A transformer coil needs a former that insulates it from a laminated core and guides its leads. Sizes are from the coil's axis.

- Core leg: 60 wide, 80 high, between yokes 180 apart and equally high. Thin wedges will fill a gap of at least 0.5 above and below the leg.
- An equal coil stands 120 to one side, so keep within 60.
- Height: up to 80 above and below the axis.
- Winding: at least 170 long; 22.5 thick at the sides and a tenth more above and below.
- Leads up to 5 across leave at one end. Above the axis: at 33 each side, 47.8 high; 16.5 each side, 61.2 high; centre, 68.9 (and foil 6 wide at 55.2). Below: centre and 16.5 to one side, 61.2 down.
- They must stay apart and off the yokes.
- 120 °C, baked varnish, flame retardant.
- 3,000 a year.

The former must insulate, stay stiff at 120 °C and sort the leads, so I mould it in flame-retardant PA6 with 30% glass.

Tube and flanges are 3 mm thick, and draft thins them to about 2. At 179 long it has 1 mm of play between the yokes. The bore is 60.5 x 81 at its waist and opens at 0.5° to both ends, because two slides must draw out of it. 

The flanges are 119 wide, which leaves 1 mm to the next coil, and 146 high, so they stand above the winding. Slots 6.5 wide let the leads out. The outer ones are 28 deep to reach the innermost winding, the others 20. Both ends and both edges are alike, so the bobbin cannot be fitted the wrong way round.

Ledges reach 8 mm out over the yokes, with 2 mm ribs standing between and beside the slots. They keep the leads off the steel and apart.

The model, in build123d:

```python
"""Bobbin. A tube between two slotted flanges, whose ribbed ledges reach over the yokes."""

from math import radians, tan
from build123d import *

DRAFT = 0.5
LEAN = tan(radians(DRAFT))
LEG = 60
PACKET, PACKETS = 5, 16
STACK = PACKET * PACKETS
WEDGE_GAP = 0.5
BORE_W, BORE_H, BORE_R, WAIST = LEG + 0.5, STACK + 2 * WEDGE_GAP, 1, 5
BOBBIN_L, WALL = 179, 3
TUBE_R, TUBE_CROWN = 3, 0.5
FLANGE_W, FLANGE_H, FLANGE_R = 119, 146, 18
SLOT_W, SLOT_PITCH, SLOT_DEPTHS, TOOTH_R = 6.5, 16.5, (28, 20, 20, 20, 28), 4.5
LEDGE_W, LEDGE_R, RIB_OUT, RIB_T, RIB_H, RIB_YS = 106, 6, 8, 2, 18, (8.25, 24.75, 50)
BULGE, SAG = 0.1, 0.3  # each mm of build lifts and arches the short sides by so much


def crest(build):
    """Height of a coil's top over its axis, at that build over the bobbin's tube."""
    return BORE_H / 2 + WALL + build * (1 + BULGE)


def former(build, lean=0):
    """A coil's outline at that build over the bobbin's tube."""
    w, sag = BORE_W / 2 + WALL + build, TUBE_CROWN + SAG * build
    h = crest(build) - sag
    with BuildSketch() as outline:
        with BuildLine():
            Line((-w, 0), (lean * h - w, h))
            SagittaArc((lean * h - w, h), (w - lean * h, h), sag)
            Line((w - lean * h, h), (w, 0))
            mirror(about=Plane.XZ)
        make_face()
        fillet([v for v in outline.vertices() if abs(v.Y) > 1], TUBE_R + build)
    return outline.sketch


end, rim, ledge = BOBBIN_L / 2, FLANGE_H / 2, BORE_H / 2 + WALL - RIB_T / 4
with BuildPart() as ribs:
    with BuildSketch(Plane.YZ.offset(end)):
        with Locations((0, ledge)):
            Rectangle(LEDGE_W, RIB_T)
        with Locations([(side * y, ledge + RIB_H / 2) for y in RIB_YS for side in (-1, 1)]):
            Rectangle(RIB_T, RIB_H)
    extrude(amount=RIB_OUT, taper=2 * DRAFT)
    with BuildSketch(Plane.XZ):
        Polygon((end + RIB_OUT, ledge + RIB_T), (end + RIB_OUT, ledge + RIB_H), (end + RIB_T / 4, ledge + RIB_H), align=None)
    extrude(amount=FLANGE_W, both=True, mode=Mode.SUBTRACT)
    with BuildSketch():
        RectangleRounded(BOBBIN_L + 2 * RIB_OUT, LEDGE_W, LEDGE_R)
    extrude(amount=rim, mode=Mode.INTERSECT)
    mirror(about=Plane.XY)
with BuildPart() as bobbin:
    with BuildSketch(Plane.YZ.offset(end)) as flange:
        RectangleRounded(FLANGE_W, FLANGE_H, FLANGE_R)
        for k, depth in enumerate(SLOT_DEPTHS, -2):
            with Locations((k * SLOT_PITCH, rim), (k * SLOT_PITCH, -rim)):
                SlotOverall(2 * depth, SLOT_W, rotation=90, mode=Mode.SUBTRACT)
        fillet([v for v in flange.vertices() if abs(v.Y) > rim - 1 and abs(v.X) < 2 * SLOT_PITCH + SLOT_W], TOOTH_R)
    extrude(amount=-WALL)
    with BuildSketch(Plane.XZ):  # draft on the face toward the winding
        Polygon((0, -rim), (end - WALL + LEAN * rim, -rim), (end - WALL, 0), (end - WALL + LEAN * rim, rim), (0, rim), align=None)
    extrude(amount=FLANGE_W, both=True, mode=Mode.SUBTRACT)
    extrude(Plane.YZ * former(0, LEAN), amount=end, dir=(1, 0, 0))
    add(ribs)
    with BuildSketch(Plane.YZ.offset(WAIST / 2)) as waist:
        RectangleRounded(BORE_W, BORE_H, BORE_R)
    extrude(amount=end - WAIST / 2, taper=-DRAFT, mode=Mode.SUBTRACT)
    extrude(waist.sketch, amount=-WAIST, mode=Mode.SUBTRACT)
    mirror(about=Plane.YZ)

result = bobbin.part
```
